With x forward, y left and z up from the ground below its centre, a toy quadcopter has an impact-polypropylene frame whose open top needs a cover: the rim lies at z 23 along a fuselage 212 mm long and 18 wide (16.1 between the insides of its flanks), falls to z 20.6 on side wings reaching y ±54, and between them follows octagon flats 52.5 mm from the rotor shafts at (±61.5, ±61.5). Six frame towers, hollow from below with 1.2 mm floors, offer sockets 3.8 mm wide and 0.7 deep with their bottoms at (±41, 0, 34.5), (±84, 0, 27.6) and (0, ±33, 17.8); a 7 mm button at x 21 must be guided and kept in by its 9 mm flange (top at z 35.5), an 8.4 mm lens barrel leaves the nose at z 23, and the camera's foam pad (x 97.3 to 101.3, top at z 30.2) wants 0.6 mm of squeeze. It must stay shut in a 1 m drop, stay below z 50, and 50,000 are needed yearly.

Frame and cover meet along more than 200 mm, so I use the frame's resin: both then shrink and expand alike. It is injection moulded with a 0.8 mm wall, and the back is arched at R440 up to z 43.2.

Six bosses, 3.6 mm at their chamfered ends, hang from the roof into the sockets. Each has a 1.35 mm pilot, 5.6 deep, for a 1.7 x 5 tapping screw from below. Less the tower's floor, 3.8 mm of screw enters the boss.

Thin flanks could still step at the seam between screws, so twelve small lugs reach 1.4 mm down inside the frame's wall.

A collar round the 7.4 mm button hole ends at z 36.1, 0.6 above the flange: it guides the cap and traps it without loading it. Two ribs end at z 29.6 and squeeze the camera's pad. The lens hole is 8.6 mm and centred on the seam, so the shell's half is open downward and needs no side slide.

The model, in CadQuery:

```python
"""Top shell."""

import math
import cadquery as cq

MOTOR_XY = 61.5  # the four shafts stand on a square of 123
DRAFT = 0.7
SHELL_WALL = 0.8  # the shell is of the frame's resin, so that both shrink and expand alike
RING_IN = 52.5
BRACE_AT = 21.0
HALF_LENGTH = 106.0
BACK_Z, BACK_R = 43.2, 440.0  # the arched back
SIDE_Y = MOTOR_XY - RING_IN  # fuselage and wings lie on flats of the octagons
DIAMOND = 2 * MOTOR_XY - RING_IN * math.sqrt(2)  # and so do the shoulders: x + y
SPINE_Y, SPINE_R = 8.85, 2.6
NOSE_R = 7.0
BLEND_R = 8.0
SEAM_Z, WING_SEAM_Z = 23.0, 20.6  # between frame and top shell
SEAM_SLOPE_Y = (12.0, 21.0)
SHELL_INSET = 0.05
WING_END = 54.0
SHOULDER = [(14, 42.3, 11), (23.3, 26, 3), (40, 23.6, 30), (58, 23.6, 0)]  # y, z and radius of each turn of the roof
SHOULDER_EDGE_R = 1.9
FACET_TOP, FACET_LOW = (8.2, 8.9, 42.3), (16.0, 21.6, 26.6)  # half width, y, z of the sunken shoulder panels
FACET_FLANK = 42.0
LABEL_X, LABEL_Y, LABEL_DEPTH, LABEL_CORNER = 39.0, 6.0, 0.3, 3.5
SCOOP_X, SCOOP_Y, SCOOP_DEPTH, SCOOP_CORNER = (70.0, 93.0), (3.8, 5.6), 1.5, 1.5
SCOOP_FLARE = (2.0, 0.6)  # of its deep end and of its sides
DIP_Y, DIP_R, DIP_DEPTH = 46.5, 20.0, 0.9  # finger dips on the wings
DIMPLE_D, DIMPLE_DEPTH, DIMPLES = 0.9, 0.2, [(41, 0), (84, 0.7)]  # over the screw bosses: x, and how deep the scoop is there
TAP_PILOT = 1.35
BOSS_D = 3.6
SHELL_SCREWS = [(way * x, way * y, z) for x, y, z in ((41, 0, 34.5), (84, 0, 27.6), (0, 33, 17.8)) for way in (1, -1)]  # x, y, z where the bosses meet
SHELL_PILOT_DEPTH = 5.6
LEAD_IN = 0.3
LUG_X, LUG_T, LUG_W, LUG_LAP = (55.0, 70.0, 94.0), 0.8, 1.0, 1.4  # ribs of the shell that lap inside the frame's wall and keep the seam flush
LENS_Z = 23.0
BARREL_D = 8.4
HOLDER_X, HOLDER_W = (97.0, 101.5), 10.4
CAMERA_PAD, PAD_RIB_Y, PAD_SQUEEZE = (4.0, 8.0, 2.0), 2.5, 0.6  # firm foam, by which two ribs of the shell press it down with about 3 N
BUTTON_X = BRACE_AT
BUTTON_D = 7.0
FLANGE_Z = 35.5
FLANGE_D = 9.0
BUTTON_FLOAT = 0.6  # under its collar, so that no stack of tolerances holds the switch down
COLLAR_Z = FLANGE_Z + BUTTON_FLOAT
PLAY = 0.2  # round moulded pieces that slide


def back_z(x, below=0.0):
    """Height of the arched back at x, or of a parallel arch below it."""
    return BACK_Z - BACK_R + math.sqrt((BACK_R - below) ** 2 - x * x)


def both_sides(half):
    """A closed outline from its half, given as (across, up)."""
    return [*half, *[(-u, v) for u, v in reversed(half)]]


def four(shape):
    """A shape of the front left quarter and its three mirror images."""
    right = shape.mirror("XZ")
    return [shape, right, right.mirror("YZ"), shape.mirror("YZ")]


def two(shape):
    """A shape and its copy half a turn round the craft."""
    return [shape, shape.rotate(cq.Vector(0, 0, 0), cq.Vector(0, 0, 1), 180)]


def group(shapes):
    """Several shapes on one stack."""
    return cq.Workplane().newObject(shapes)


def peg(x, y, d, z_from, z_to, draft=DRAFT):
    """A round boss or core pin, d across at z_from, that narrows toward z_to."""
    length = abs(z_to - z_from)
    start, way = cq.Vector(x, y, z_from), cq.Vector(0, 0, z_to - z_from)
    if not draft:
        return cq.Solid.makeCylinder(d / 2, length, start, way)
    return cq.Solid.makeCone(d / 2, d / 2 - length * math.tan(math.radians(draft)), length, start, way)


def rib(x, y, z_from, z_to, draft=DRAFT):
    """A rectangular rib or core blade that narrows toward z_to."""
    lean = abs(z_to - z_from) * math.tan(math.radians(draft))
    return lofted([[(x[0] + k, y[0] + k, z), (x[1] - k, y[0] + k, z), (x[1] - k, y[1] - k, z), (x[0] + k, y[1] - k, z)]
                   for k, z in ((0, z_from), (lean, z_to))])


def outlined(points):
    return cq.Wire.makePolygon([cq.Vector(*p) for p in points], close=True)


def lofted(outlines):
    return cq.Solid.makeLoft([outlined(points) for points in outlines], True)


def cross_plan(inset, end_x, end_y, spine_inset=0.0):
    """Fuselage, shoulders and wings seen from above, with the blends between them."""
    side, spine, diamond = SIDE_Y - inset, SIDE_Y - inset - spine_inset, DIAMOND - inset * math.sqrt(2)
    half = both_sides([(end_x, spine), (diamond - spine, spine), (side, diamond - side), (side, end_y)])
    plan = cq.Face.makeFromWires(outlined([(x, y, 0) for x, y in [*half, *[(x, -y) for x, y in reversed(half)]]]))
    return plan.fillet2D(BLEND_R + inset, [v for v in plan.Vertices() if abs(v.X) < end_x - 0.1 and abs(v.Y) < end_y - 0.1])


def slim_down(body, half_width, opening):
    """Cuts the two drafted flanks on a body drawn out along y; opening is 1 if it widens upward."""
    lean = opening * math.tan(math.radians(DRAFT))
    flanks = both_sides([(half_width + lean * (z - SEAM_Z), z) for z in (0, 60)])
    return body.intersect(cq.Workplane("YZ", origin=(-120, 0, 0)).polyline(flanks).close().extrude(240))


def under_seam(reach=150.0):
    """All that lies below the seam between frame and top shell."""
    outline = both_sides([(reach, -reach), (reach, WING_SEAM_Z), (SEAM_SLOPE_Y[1], WING_SEAM_Z), (SEAM_SLOPE_Y[0], SEAM_Z)])
    return cq.Workplane("YZ", origin=(-reach, 0, 0)).polyline(outline).close().extrude(2 * reach)


def lens_hole():
    return cq.Solid.makeCylinder(BARREL_D / 2 + PLAY / 2, 12, cq.Vector(HOLDER_X[1] - 1, 0, LENS_Z), cq.Vector(1, 0, 0))


def spine(wall=0.0):
    """The arched back with its rounded nose and tail, or the room in it."""
    end, low = HALF_LENGTH - wall, 18.0 - wall
    lean = math.tan(math.radians(DRAFT))
    top_x, low_x = end - lean * (back_z(end) - SEAM_Z), end + lean * (SEAM_Z - low)
    side_view = (
        cq.Workplane("XZ", origin=(0, 12, 0))
        .moveTo(-top_x, back_z(top_x, wall))
        .threePointArc((0, back_z(0, wall)), (top_x, back_z(top_x, wall)))
        .lineTo(low_x, low)
        .lineTo(-low_x, low)
        .close()
        .extrude(24)
        .edges("|Y").edges(">Z")
        .fillet(NOSE_R - wall)
    )
    return (
        slim_down(side_view, SPINE_Y - wall, -1)
        .edges()
        .filter(lambda e: abs(e.Center().y) > 1 and e.Center().z > low + 1)
        .fillet(SPINE_R - wall)
    )


def shoulders(wall=0.0):
    """The domed shoulders that run out into the wings, or the room in them."""
    low = 18.0 - wall
    axis_z = BACK_Z - BACK_R
    section = both_sides([(SHOULDER[-1][0], 10), *[(y, z) for y, z, _ in reversed(SHOULDER)]])
    face = cq.Face.makeFromWires(outlined([(0, y, z) for y, z in section]))
    for y, _, radius in SHOULDER[:-1]:
        face = face.fillet2D(radius, [v for v in face.Vertices() if abs(abs(v.Y) - y) < 0.01])
    outline = face.outerWire()
    if wall:
        outline = outline.offset2D(-wall)[0]
    roof = (
        cq.Workplane("YZ").add(outline).toPending()
        .revolve(16, (0, axis_z, 0), (1, axis_z, 0))
        .rotate((0, 0, axis_z), (0, 1, axis_z), -8)
    )
    end_x = 48.0
    plan = cross_plan(SHELL_INSET + wall, end_x, WING_END - 0.05 - wall, spine_inset=0.6).translate(cq.Vector(0, 0, low))
    body = cq.Workplane(obj=cq.Solid.extrudeLinear(plan, cq.Vector(0, 0, 27), DRAFT)).intersect(roof)
    top = [e for e in body.edges().vals() if min(v.Z for v in e.Vertices()) > low + 1]
    walls = [f for f in body.faces().vals()
             if abs(f.normalAt().z) < 0.05 and abs(f.Center().x) < end_x - 1 and abs(f.Center().y) < WING_END - 2]
    rims = [e for f in walls for e in f.Edges()]
    return body.newObject([e for e in top if any(e.isSame(r) for r in rims)]).fillet(SHOULDER_EDGE_R - wall)


def dents(grow=0.0):
    """What is sunk into the top shell: shoulder facets, scoops, finger dips and the label field. grow gives their backs."""
    (top_w, top_y, top_z), (low_w, low_y, low_z) = FACET_TOP, FACET_LOW
    slope = cq.Vector(0, top_y - low_y, top_z - low_z)
    facet = cq.Plane(origin=(0, low_y, low_z), xDir=(-1, 0, 0), normal=(0, slope.z, -slope.y))
    flare, length = math.tan(math.radians(FACET_FLANK)), slope.Length
    widen = grow * (1 / math.cos(math.radians(FACET_FLANK)) - flare)
    facet_cut = lofted([[facet.toWorldCoords((u, v, h - grow)).toTuple()
                         for u, v in both_sides([(low_w + grow + h * flare, -grow), (top_w + widen + h * flare, length + 1 + grow)])]
                        for h in (0, 7)])
    facet_cut = facet_cut.cut(cq.Solid.makeBox(80, 40, low_z - grow, cq.Vector(-40, 0, 0)))
    floor = [(x, back_z(x) - depth - grow) for x, depth in zip(SCOOP_X, (SCOOP_DEPTH, 0))]
    outlines = []
    for h in (0, 3):
        outline = cq.Face.makeFromWires(outlined(
            [(x - (h * SCOOP_FLARE[0] + grow / 4) * (x == SCOOP_X[0]), side * (y + h * SCOOP_FLARE[1] + grow / 2), z + h)
             for side, run in ((1, 1), (-1, -1)) for (x, z), y in list(zip(floor, SCOOP_Y))[::run]]))
        deep_end = [v for v in outline.Vertices() if v.X < SCOOP_X[0] + 1]
        outlines.append(outline.fillet2D(SCOOP_CORNER + h + grow / 2, deep_end).outerWire())
    scoop = cq.Solid.makeLoft(outlines, True)
    dip = cq.Workplane("YZ", origin=(0, DIP_Y, SHOULDER[-1][1] + DIP_R - DIP_DEPTH)).sphere(DIP_R + grow)
    label = (
        cq.Workplane()
        .box(2 * (LABEL_X + grow / 2), 2 * (LABEL_Y + grow / 2), 50, centered=(True, True, False))
        .edges("|Z")
        .chamfer(LABEL_CORNER)
        .cut(cq.Workplane("XZ", origin=(0, 15, BACK_Z - BACK_R)).circle(BACK_R - LABEL_DEPTH - grow).extrude(30))
    )
    return group([*two(facet_cut), *two(scoop), *two(dip.val()), label.val()])


def shell_room(wall=SHELL_WALL):
    return spine(wall).union(shoulders(wall)).cut(dents(wall))


def button_hole():
    return peg(BUTTON_X, 0, BUTTON_D + 2 * PLAY, COLLAR_Z - 1, BACK_Z + 1, draft=0.5)


def shell_boss(x, y, z):
    """Hangs from the roof into the socket of its tower; its end has a lead-in."""
    boss = peg(x, y, BOSS_D + 2 * (BACK_Z - z) * math.tan(math.radians(DRAFT)), BACK_Z, z)
    return cq.Workplane(obj=boss).faces("<Z").edges().chamfer(LEAD_IN).val()


def seam_lug(x):
    """A rib on the shell's flank that goes on down inside the frame's wall, with a lead-in."""
    lean, low = math.tan(math.radians(DRAFT)), SEAM_Z - LUG_LAP
    flank = SPINE_Y - SHELL_WALL
    section = [(flank - LUG_W - lean * (BACK_Z - low), BACK_Z), (flank - LUG_W, low), (flank - 0.4, low), (flank, low + 0.8), (flank, SEAM_Z), (flank + 0.3, SEAM_Z), (flank + 0.3, BACK_Z)]
    return lofted([[(x + side * (LUG_T / 2 + (z - SEAM_Z) * lean), y, z) for y, z in section] for side in (-1, 1)])


def make_top_shell():
    # bosses, ribs and the button's collar end half way into the roof
    room = shell_room(SHELL_WALL / 2).val()
    bosses = [shell_boss(*place).intersect(room) for place in SHELL_SCREWS[1::2]]
    lugs = [seam_lug(x).intersect(room) for x in LUG_X]
    pad_top = LENS_Z + HOLDER_W / 2 + CAMERA_PAD[2] - PAD_SQUEEZE
    pad_ribs = [rib((HOLDER_X[0] - 0.5, HALF_LENGTH), (y - 0.55, y + 0.55), BACK_Z - 10, pad_top).intersect(room) for y in (-PAD_RIB_Y, PAD_RIB_Y)]
    collar = peg(BUTTON_X, 0, FLANGE_D + 0.5, BACK_Z, COLLAR_Z).intersect(room)
    shell = (
        spine()
        .union(shoulders())
        .cut(dents())
        .cut(shell_room())
        .cut(under_seam())
        .union(group([collar, *pad_ribs, *[twin for boss in bosses for twin in two(boss)], *[twin for lug in lugs for twin in four(lug)]]))
        .cut(group([peg(x, y, TAP_PILOT, z, z + SHELL_PILOT_DEPTH, draft=0) for x, y, z in SHELL_SCREWS]))
        .cut(group([button_hole(), lens_hole()]))
    )
    for x, sunk in DIMPLES:
        floor = back_z(x) - sunk - DIMPLE_DEPTH
        shell = shell.cut(group(two(peg(-x, 0, DIMPLE_D, floor, floor + 0.5, draft=-45))))
    return shell


result = make_top_shell()
```
